Design the support that a fan rotor's shaft lies in during transport. Two are used per stand, 80 a year. All positions are from the shaft's axis.

The shaft is 232 mm in diameter and rests on a 3 mm rubber pad. A crane lowers it, not always on centre. A hold-down strap, 40 mm wide, comes down on each side. Its ears have their undersides 53 mm below the axis and are pulled down by M16 x 60 bolts, 298 mm apart, with 4 kN each. The nuts go on from below.

Two channel legs lean inward at 30 degrees, open sides facing each other, with 41 mm between flanges. Their tops are 135 mm below the axis, where the inner faces of their backs are 174 mm out.

The support carries 6.2 kN of weight. Road shunts add 5 kN along the shaft and 3.1 kN sideways.

One thick plate can be cradle, bolt lugs and cross-tie together. I cut it by flame from 40 mm S235, which at its nominal thickness slides between the leg flanges with 0.5 mm a side. Rolled plate of this size may be more than 1.5 mm over, though, and would then not go in, so plate that measures over 40.5 mm is milled down to 40 mm for 45 mm in from each end, where the flanges lap it. One face is enough, and it is milled in the same holding as the cradle. Its ends slope at 30 degrees and lap the legs by 60 mm for welding.

The cradle has a radius of 119 mm, the shaft's 116 plus the pad. It wraps 100 degrees, then opens in two slopes rounded at 10 mm onto the lugs, so an off-centre shaft slides in. It is milled, because a flame-cut edge would not bed the pad evenly.

The lug tops lie 58 mm below the axis, leaving 5 mm under the strap's ears so that the bolts clamp the shaft. The lugs are 20 mm thick with 17.5 mm holes, and the notches below leave 57 mm for nut and spanner.

Below the cradle 76 mm of plate remains: (3.1 kN × 190 mm + 4 kN × 149 mm) / 38,500 mm³ = 31 MPa from weight and bolts. Three 6.6 mm holes hold the plate on the mill.

CAD program (FreeCAD, mm):

```python
"""Saddle."""

from math import cos, radians, sin, tan

import FreeCAD as App
import Part
from FreeCAD import Vector

AXIS_Z = 615
BARREL_D = 232
CLAMP_HOLE = 6.6
RAIL_H = 80
FOOT_Y = 410
LEG_T = 4.5
LEG_RISE, LEG_LEAN = 400, 30
SADDLE_T, SADDLE_LAP, SADDLE_WAIST, NOTCH_R = 40, 60, 240, 6  # plate over 40.5 is milled to 40 inside the legs
SADDLE_CLAMPS = [(x, -165) for x in (-130, 0, 130)]  # holes that hold the saddle on the mill
LUG_DROP, LUG_T, LUG_SPAN = 58, 20, 360
CRADLE_ARC, LIP_R = 100, 10  # the cradle opens in two slopes that are rounded onto the lugs
STRAP_PITCH = 298
STRAP_HOLE = 17.5
PAD_T = 3
CRADLE_R = BARREL_D / 2 + PAD_T


def edges_at(shape, points):
    """Edges whose midpoints lie at the given points."""
    return [e for e in shape.Edges if any(e.CenterOfMass.distanceToPoint(p) < 0.01 for p in points)]


def saddle_half():
    """Cradle and lug, notch for the nuts, and end inside the leg, right of the shaft's axis."""
    half = radians(CRADLE_ARC / 2)
    lip = (CRADLE_R - LUG_DROP * cos(half)) / sin(half)
    slope = tan(radians(LEG_LEAN))
    top = RAIL_H + LEG_RISE - AXIS_Z
    reach = FOOT_Y - LEG_RISE * slope - LEG_T / cos(radians(LEG_LEAN))
    notch = [Vector(SADDLE_WAIST / 2, -LUG_DROP - LUG_T, 0), Vector(SADDLE_WAIST / 2, top, 0)]
    bottom = Vector(0, -CRADLE_R, 0)
    arc_end = Vector(CRADLE_R * sin(half), -CRADLE_R * cos(half), 0)
    arc = Part.Arc(
        bottom,
        Vector(CRADLE_R * sin(half / 2), -CRADLE_R * cos(half / 2), 0),
        arc_end,
    ).toShape()
    outline = Part.makePolygon([
        arc_end,
        Vector(lip, -LUG_DROP, 0),
        Vector(LUG_SPAN / 2, -LUG_DROP, 0),
        Vector(LUG_SPAN / 2, -LUG_DROP - LUG_T, 0),
        notch[0],
        notch[1],
        Vector(reach, top, 0),
        Vector(reach + SADDLE_LAP * slope, top - SADDLE_LAP, 0),
        Vector(0, top - SADDLE_LAP, 0),
        bottom,
    ])
    face = Part.Face(Part.Wire([arc] + outline.Edges))
    face.translate(Vector(0, 0, -SADDLE_T / 2))
    body = face.extrude(Vector(0, 0, SADDLE_T))
    body = body.makeFillet(LIP_R, edges_at(body, [Vector(lip, -LUG_DROP, 0)]))
    return body.makeFillet(NOTCH_R, edges_at(body, notch))


strap_holes = [
    Part.makeCylinder(STRAP_HOLE / 2, LUG_DROP + LUG_T, Vector(x, 0, 0), Vector(0, -1, 0))
    for x in (-STRAP_PITCH / 2, STRAP_PITCH / 2)
]
clamp_holes = [
    Part.makeCylinder(CLAMP_HOLE / 2, 2 * SADDLE_T, Vector(x, y, -SADDLE_T))
    for x, y in SADDLE_CLAMPS
]

right = saddle_half()
left = right.mirror(Vector(0, 0, 0), Vector(1, 0, 0))
result = right.fuse(left).removeSplitter().cut(strap_holes + clamp_holes)
Part.show(result)
```
